Two identical brackets, one on each side, hold up the vacuum chamber of a laboratory plasma cleaner, so we need 300 a year. Measure in mm: x outward from the chamber's middle plane, y from the bracket's middle, z from the top of the cabinet's base.

The chamber's underside is at z 88, with M4 threads at x 86, y ±60. The base has M4 clearance holes at the same x and y. Chamber and work weigh about 12 kg, so each bracket bears 60 N. The chamber's floor can reach 65 °C.

A generator stands between the brackets and reaches x 65; leave it some air.

On the outside, cooling air rises from slots in the base, x 99 to 151, to fins at x 110 to 156. A sheet duct surrounds this air, with inner faces at x 156.5 and y ±85. Your bracket closes the duct's inner side and takes its M4 screws, which enter along y at x 144, z 30 and 70.

One folded pan can do both jobs here, as leg for the chamber and as inner wall of the air duct. It is cut from 2 mm 5052 aluminium, which needs no coating, then folded and deburred.

- **Web:** it stands at x 70, which leaves the generator 5 mm of air and closes the duct on that side.
- **Top and foot:** these flanges are 26 mm wide and end at x 96, 3 mm short of the base's slots, so they don't choke the air. Even if the whole 60 N bore at the screws, 15 mm from the web's middle, the 162 mm flange would see 60 × 15 / 108 ≈ 8 MPa.
- **Ends:** they reach out 82 mm, to x 152. There they lie inside the duct's legs and take its screws. They also stiffen the web against buckling and sway.
- **Threads:** the foot and the ends have pressed-in M4 nuts. The top has plain 4.5 mm holes, as the chamber is threaded.
- **Corners:** open, so nothing is welded.

The part in CadQuery (millimetres):

```python
"""Chamber bracket. A pan between base and chamber, and the air duct's inner wall; its web lies on z = 0, its foot on y = 0."""

import cadquery as cq

CLEARANCE = {2.5: 2.9, 3: 3.4, 4: 4.5, 5: 5.5, 6: 6.6}
CLINCH = {3: (4.2, 6.3, 1.5), 4: (5.4, 7.9, 2), 5: (6.4, 8.7, 2)}  # hole, body, height
SHEET = 1.5  # the cabinet's base
FOOT_H = 12
BASE_TOP = FOOT_H + SHEET
PLATE = 2  # the bracket's sheet; every bend has an inside radius of one thickness
AXIS_Z = 158
ROOM_H = 89
WALL = 12
FLOOR_Z = AXIS_Z - ROOM_H / 2
BRACKET_WEB = 70
BRACKET_FLANGE = 26
BRACKET_END = 82
BRACKET_L = 170
BRACKET_SCREW_X, BRACKET_SCREW_PITCH = 86, 120
BRACKET_H = FLOOR_Z - WALL - BASE_TOP
AIR_DUCT_SCREW_X = 144
AIR_DUCT_SCREW_Z = (30, 70)
UP = (True, False, False)


bend = 2 * PLATE

# web with the foot and top flanges
flanges = (
    cq.Workplane("XY")
    .box(BRACKET_L - 2 * bend, BRACKET_H, BRACKET_FLANGE, centered=UP)
    .edges("|X and <Z")
    .fillet(bend)
    .cut(
        cq.Workplane("XY", origin=(0, PLATE, PLATE))
        .box(BRACKET_L - 2 * bend, BRACKET_H - 2 * PLATE, BRACKET_FLANGE, centered=UP)
        .edges("|X and <Z")
        .fillet(PLATE)
    )
)

# web with the two ends
ends = (
    cq.Workplane("XY", origin=(0, bend, 0))
    .box(BRACKET_L, BRACKET_H - 2 * bend, BRACKET_END, centered=UP)
    .edges("|Y and <Z")
    .fillet(bend)
    .cut(
        cq.Workplane("XY", origin=(0, bend, PLATE))
        .box(BRACKET_L - 2 * PLATE, BRACKET_H - 2 * bend, BRACKET_END, centered=UP)
        .edges("|Y and <Z")
        .fillet(PLATE)
    )
)

bracket = flanges.union(ends)

# screw holes in the flanges
for y, hole in ((0, CLINCH[4][0]), (BRACKET_H, CLEARANCE[4])):
    bracket = bracket.cut(
        cq.Workplane("XZ", origin=(0, y, BRACKET_SCREW_X - BRACKET_WEB))
        .rarray(BRACKET_SCREW_PITCH, 1, 2, 1)
        .circle(hole / 2)
        .extrude(PLATE, both=True)
    )

# air duct screw holes through both ends
bracket = bracket.cut(
    cq.Workplane("YZ")
    .pushPoints([(y, AIR_DUCT_SCREW_X - BRACKET_WEB) for y in AIR_DUCT_SCREW_Z])
    .circle(CLINCH[4][0] / 2)
    .extrude(BRACKET_L / 2, both=True)
)

result = bracket
```
